- The lime sole of a toy robot's boot. It carries two wheels.
- Datum: the boot's middle, the toy's fore-and-aft middle (forward positive), and the floor.
- Boot: its lower edge at height 6.4 is 22 mm wide and reaches from -21 to 21.2. A spigot inside that edge comes down to 5.55 and is flat underneath, but for an opening over each wheel, 6.4 mm wide and about 10 mm long.
- Wheels: 9 mm across, 5.4 mm wide and bored 2.3 mm, centred 4.5 up at -8 and 13, on loose steel pins of 2 x 10 mm. Pins and wheels are dropped in from above.
- The toy weighs up to 120 g loaded, on two soles, with its mass centre about 70 mm up and 4 mm behind the middle. It must not topple backward on an 8° slope.
- Rolling on hard floors, the sole must not drag.
- Abuse: 67 N down or sideways; drops from 900 mm.
- 200,000 a year.

I make a shallow ABS tray, open at the top, with 1.8 mm walls. The boot's spigot fits inside and the edge is solvent-bonded: about 100 mm of edge means under 0.4 MPa at 67 N.

Cross bearers in the tray have slots 2.1 mm wide, open upward. The pins drop in, and the boot's flat underside shuts them in with under 0.1 mm to spare, so no pin needs pressing. The wheel openings are 5.9 mm wide.

The underside is drawn 0.8 mm off the floor and keeps just under 0.6 mm under load, enough to roll on hard floors, yet low enough that a toy tipping back soon rests on its heels. The heel is nearly upright, so it meets the floor 20.8 mm back. That gives a tipping angle of 13.5°, less at most 3.6° of rocking.

The pin gate lies in a 0.5 mm dimple between the wheels, so its stub can't scrape. Three shallow arches decorate the toe.

The model, in build123d:

```python
"""Sole."""

from functools import cache
from math import cos, degrees, pi, radians, sin, tan
from build123d import *

DRAFT = 1.5
PLAY = 0.1
BOND = 0.05
GATE_ROOM = 0.5  # room for the stubs that gates leave
SOLE_Z = 0.8
SOLE_TOP = 6.4
BOOT_TOP = 37
BOOT_LINE_Z = 30
BOOT = ((SOLE_TOP, 11, -21, 21.2, 2.4), (10.5, 11, -20, 20.7, 2.4), (13.7, 10.9, -18.8, 19.6, 2.3), (16.4, 10.8, -17.5, 17.6, 2.3),
        (18.3, 10.7, -16.5, 15, 2.2), (20, 10.6, -15.6, 12.1, 2.1), (23, 10.4, -13.9, 10.4, 2), (26.5, 10, -12, 9.9, 2),
        (BOOT_LINE_Z, 9.5, -10.3, 9.4, 2), (33.6, 8.6, -8.8, 8.6, 2), (BOOT_TOP, 7.1, -7.3, 7.2, 2))
SOLE_TAPER = ((SOLE_TOP, 0), (4.3, 0.3), (2.4, 0.7), (SOLE_Z, 1.3))
HEEL_TAPER = 0.15  # share of that taper at the heel, which so meets the floor well back
SOLE_GATE_D = 4  # the dimple that keeps the stub of the sole's gate off the floor
SOLE_WALL = 1.8
ARCH, ARCH_DEEP, ARCH_CENTRE_Y, ARCH_TURN = (3.4, 4.6), 0.4, 10, 48  # three arches round the toe, so many degrees apart
WHEEL_D, WHEEL_W, AXLE_D, AXLE_L, AXLES = 9, 5.4, 2, 10, (-8, 13)
AXLE_Z, SOLE_GATE_Y = WHEEL_D / 2, sum(AXLES) / 2
BOOT_FLOOR_Z = AXLE_Z + AXLE_D / 2 + BOND


def slope(angle):
    return tan(radians(angle))


def boot_edge(z, half, heel, toe, full):
    """The +x half of the boot's section, from heel to toe."""
    turns = [radians(a) for a in (-72, -52, -32, -14, 0, 14, 32, 52, 72)]
    middle, long = (heel + toe) / 2, (toe - heel) / 2
    reach = [(abs(cos(t)) ** full + abs(sin(t)) ** full) ** (-1 / full) for t in turns]
    points = [(0, heel, z), *((half * r * cos(t), middle + long * r * sin(t), z) for t, r in zip(turns, reach)), (0, toe, z)]
    lean = slope(DRAFT)
    return Edge.make_spline([Vector(p) for p in points], [Vector(half, half * lean, 0) * pi / 180, Vector(-half, half * lean, 0) * pi / 180],
                            parameters=[-90, *(degrees(t) for t in turns), 90], scale=False)


def boot_section(z, half, heel, toe, full, whole=False):
    edge = boot_edge(z, half, heel, toe, full)
    return Wire([edge, edge.mirror(Plane.YZ) if whole else Edge.make_line(edge @ 1, edge @ 0)])


def footprint(z, inset, taper=0.0, whole=False):
    _, half, heel, toe, full = BOOT[0]
    return boot_section(z, half - inset - taper, heel + inset + taper * HEEL_TAPER, toe - inset - taper, full, whole)


@cache
def sole_skin(inset=0.0):
    """The sole, inset under its skin."""
    return Solid.make_loft([footprint(z + inset * (SOLE_TOP - z) / (SOLE_TOP - SOLE_Z), inset, taper * (1 - inset / 4), whole=True)
                            for z, taper in SOLE_TAPER])


gap = WHEEL_W / 2 + 0.25
with BuildPart() as bearers:
    with BuildSketch(Plane.XY.offset(BOOT_FLOOR_Z - BOND)):
        with Locations(*((0, y) for y in AXLES)):
            Rectangle(30, AXLE_D + 2.2)
    extrude(amount=-4)
    add(sole_skin(SOLE_WALL / 2), mode=Mode.INTERSECT)
with BuildPart() as arches:
    for turn in (-ARCH_TURN, 0, ARCH_TURN):
        with BuildSketch(Plane((0, ARCH_CENTRE_Y, SOLE_Z), x_dir=(0, 0, 1), z_dir=(sin(radians(turn)), cos(radians(turn)), 0))):
            Ellipse(ARCH[1], ARCH[0] / 2)
        extrude(amount=BOOT[0][3])
    add(Solid.make_loft([footprint(z, ARCH_DEEP, taper, whole=True) for z, taper in (*SOLE_TAPER[:-1], (0, SOLE_TAPER[-1][1] + 0.3))]), mode=Mode.SUBTRACT)
with BuildPart() as sole:
    add(sole_skin())
    add(arches.part, mode=Mode.SUBTRACT)
    add(sole_skin(SOLE_WALL), mode=Mode.SUBTRACT)
    add(bearers.part)
    # The gate's dimple, and a pad over it that keeps the floor even
    for z, d, mode in ((SOLE_Z + SOLE_WALL, SOLE_GATE_D + SOLE_WALL, Mode.ADD), (SOLE_Z, SOLE_GATE_D, Mode.SUBTRACT)):
        with BuildSketch(Plane.XY.offset(z)):
            with Locations((0, SOLE_GATE_Y)):
                Circle(d / 2)
        extrude(amount=GATE_ROOM, taper=45, mode=mode)
    # Wheel openings, and slots for the axle pins
    with BuildSketch():
        with Locations(*((0, y) for y in AXLES)):
            RectangleRounded(2 * gap, WHEEL_D + 1, 0.6)
    extrude(amount=SOLE_TOP, mode=Mode.SUBTRACT)
    with BuildSketch(Plane.YZ):
        with Locations(*((y, AXLE_Z + 1 + BOND) for y in AXLES)):
            SlotCenterToCenter(2, AXLE_D + 2 * BOND, rotation=90)
    extrude(amount=AXLE_L / 2 + 2 * PLAY, both=True, mode=Mode.SUBTRACT)

result = sole.part
```
